- Carries one end of a vise's moving board on a steel beam and lets the board turn by 8° each way.
- Datum: the pivot stud's axis, at the undersides of the board's rails. x runs outward along the board.
- Beam: 50 mm wide, its top 8.5 mm below the datum. The stud is 14 mm in diameter.
- Board: 140 mm wide, ending at x = 75.9. Two rails take 4.2 × 13 tapping screws at x = -35.1 and 34.9, 44.8 mm each side of the axis.
- Between the rails is a steel deck with side walls 69 mm apart inside, straight from 5.2 mm up. Round the stud its underside is 17.2 mm up, and a screw head just above the deck keeps the board from lifting.
- An end cap's tongue, 1.3 × 12 mm, hangs 2.2 mm down, between x = 72.9 and 74.2.
- Loads: 1.2 kN of clamping across the board, 785 N down.
- 30,000 a year.

The shoe has to slide on steel, take side thrust and fill a flat space with many seats. That suits one moulding in PA6-GF30.

It is a tray 8.5 mm high, open below, with a 2.2 mm roof. Cross ribs at 7 mm pitch and ribs along the board stiffen it without thick blocks.

The clamping force enters at the stud's hole. This is 14.3 mm at the beam and widens upward with the draft, so the stud is loaded low down. Four keys, 2.4 mm thick and 68.6 mm wide, stand up between the deck's walls and pass the force on. They meet the straight walls over about 12 mm, which gives some 12 MPa.

A round boss reaches 17.2 mm up to the deck's underside, so the sheet does not dent when the board is lifted against the screw's head.

The rail screws sit in counterbored blocks, their heads clear of the beam. A slot near the outer end takes the cap's tongue.

CAD program (CadQuery, mm):

```python
"""Pivot shoe. x = 0 is the board's middle, so the stud's axis stands at x = BEAM_X; z = 0 is at the undersides of the rails."""

from math import radians, tan
import cadquery as cq

SIDES = (-1, 1)
DRAFT = 0.6
FRAME_X = 234
POST = 22.2
PLATE_T, PLATE_X = 2.5, FRAME_X + POST / 2
BEAM_T = 1.5
BEAM_W = 50
BEAM_X = PLATE_X + PLATE_T + BEAM_T - BEAM_W / 2
RIB = 2.4
STUD_D = 14
BOARD_L = 600
BOARD_W = 140
BOARD_H = 22
CAP_T = 3
SHOE_H = 8.5
SHOE_T = 2.2
SHOE_IN = 195
SHOE_W = 132
SHOE_SCREWS_X = (189, 259)
TONGUE_T = 1.3
TONGUE_W = 12
SCREW_HOLE = 5
PROFILE_L = BOARD_L - 2 * CAP_T
PROFILE_W = 34
PROFILE_SCREW_U = 25.2
DECK_T = 1.2
DECK_W = BOARD_W - 2 * PROFILE_W - 0.6
RECESS_H = 3.6
SKEW_SLOT = 5
SHOE_LEDGE = 2
RECESS_Z = BOARD_H - RECESS_H
LATCH_X = 238.5
LEVER_X = 172
SEAT_W, SEAT_T, SEAT_BORE, SEAT_Y = 14, 4.4, 9.6, BOARD_W / 2 - PROFILE_SCREW_U  # counterbored blocks for the rails' screws
NOSE_X, NOSE_HALF = LEVER_X - 8, SEAT_Y + SEAT_W / 2  # the long ribs are drawn from NOSE_X, past the shoe's inner end; the nose is wide enough for the inner screws' seats
SHOE_RIBS = [LATCH_X + 7 * k for k in range(-6, 3)]  # they lead the rails' tipping load to the keys


def outline(x_out, x_in, x_nose, half, nose_half, radius):
    """The shoe's outline, with a narrower nose, its corners rounded."""
    corners = [
        (x_out, -half), (x_out, half), (x_in, half), (x_in, nose_half),
        (x_nose, nose_half), (x_nose, -nose_half), (x_in, -nose_half), (x_in, -half),
    ]
    return cq.Sketch().polygon([*corners, corners[0]]).vertices().fillet(radius)


def level(z):
    return cq.Workplane("XY", origin=(0, 0, z))


def core_pin(d, tip, way, length):
    """A drafted pin that grows from its tip."""
    return cq.Solid.makeCone(d / 2, d / 2 + length * tan(radians(DRAFT)), length, cq.Vector(*tip), cq.Vector(0, 0, way))


SHOE_HOLES = [(x, s * SEAT_Y) for s in SIDES for x in SHOE_SCREWS_X]
SHOE_HALF, SHOE_OUT = SHOE_W / 2, BOARD_L / 2
KEY_H, KEY_W = RECESS_Z - DECK_T, DECK_W - 2 * DECK_T - 0.4
SHOE_NOSE = SHOE_SCREWS_X[0] - SEAT_W / 2

keys = [x for x in SHOE_RIBS if abs(x - BEAM_X) > STUD_D + SKEW_SLOT]

# A tray, open below, that slides on the beam
tray = level(-SHOE_H).placeSketch(
    outline(SHOE_OUT, SHOE_IN, SHOE_NOSE, SHOE_HALF, NOSE_HALF, 3)
).extrude(SHOE_H, taper=1)
widen = 1 + SHOE_LEDGE / SHOE_HALF
ledge = level(-SHOE_H).placeSketch(
    outline(SHOE_OUT, SHOE_IN - SHOE_LEDGE, SHOE_NOSE - SHOE_LEDGE, SHOE_HALF * widen, NOSE_HALF * widen, 3)
).extrude(SHOE_T, taper=1)

# Ribs, boss and seats stand in the cavity and thicken towards its roof
wall = 2.2
cell_h = SHOE_H - SHOE_T
grow = 2 * cell_h * tan(radians(1))
cavity = level(-SHOE_H).placeSketch(
    outline(SHOE_OUT - wall, SHOE_IN + wall, SHOE_NOSE + wall, SHOE_HALF - wall, NOSE_HALF - wall, 3 - wall)
).extrude(cell_h, taper=1)
roof = level(-SHOE_T)
long_ribs = (
    roof.pushPoints([((NOSE_X + SHOE_OUT) / 2, y) for y in (-SEAT_Y, -20, 20, SEAT_Y)])
    .rect(SHOE_OUT - NOSE_X, 2 + grow)
    .extrude(-cell_h, taper=1)
)
middle_rib = (
    level(-SHOE_T).center((keys[0] + keys[-1]) / 2, 0)
    .rect(keys[-1] - keys[0], 2 + grow)
    .extrude(-cell_h, taper=1)
)
cross_ribs = (
    level(-SHOE_T).pushPoints([(x, 0) for x in SHOE_RIBS])
    .rect(2 + grow, SHOE_W)
    .extrude(-cell_h, taper=1)
)
boss = (
    level(-SHOE_T).center(BEAM_X, 0)
    .placeSketch(cq.Sketch().rect(STUD_D + 6 + grow, STUD_D + 6 + grow).vertices().fillet(4 + grow / 2))
    .extrude(-cell_h, taper=1)
)
seats = (
    level(-SHOE_T).pushPoints(SHOE_HOLES)
    .rect(SEAT_W + grow, SEAT_W + grow)
    .extrude(-cell_h, taper=1)
)
cavity = cavity.cut(long_ribs).cut(cross_ribs).cut(middle_rib).cut(boss).cut(seats)

# The boss takes the board screw's pull, and the keys stand in the deck and take the thrust
stud_boss = level(0).center(BEAM_X, 0).circle((STUD_D + 6.4) / 2).extrude(KEY_H, taper=DRAFT)
deck_keys = level(0).pushPoints([(x, 0) for x in keys]).rect(RIB, KEY_W).extrude(KEY_H, taper=DRAFT)

# The tongue's slot is widest at the open side
slot_grow = 2 * SHOE_H * tan(radians(DRAFT))
tongue_slot = (
    level(-SHOE_H).center((PROFILE_L + TONGUE_T) / 2, 0)
    .rect(TONGUE_T + 0.4 + slot_grow, TONGUE_W + 1 + slot_grow)
    .extrude(SHOE_H, taper=DRAFT)
)

# Narrowest on the beam, where the stud is strongest
shoe_eye = core_pin(STUD_D + 0.3, (BEAM_X, 0, -SHOE_H), 1, SHOE_H + KEY_H)

screw_holes = level(0).pushPoints(SHOE_HOLES).circle(SCREW_HOLE / 2).extrude(2 * SHOE_H, both=True)

result = (
    tray.union(ledge)
    .cut(cavity)
    .union(stud_boss)
    .union(deck_keys)
    .cut(tongue_slot)
    .cut(cq.Workplane(obj=shoe_eye))
)
for x, y in SHOE_HOLES:
    result = result.cut(cq.Workplane(obj=core_pin(SEAT_BORE, (x, y, -SEAT_T), -1, SHOE_H - SEAT_T)))
result = result.cut(screw_holes)
```
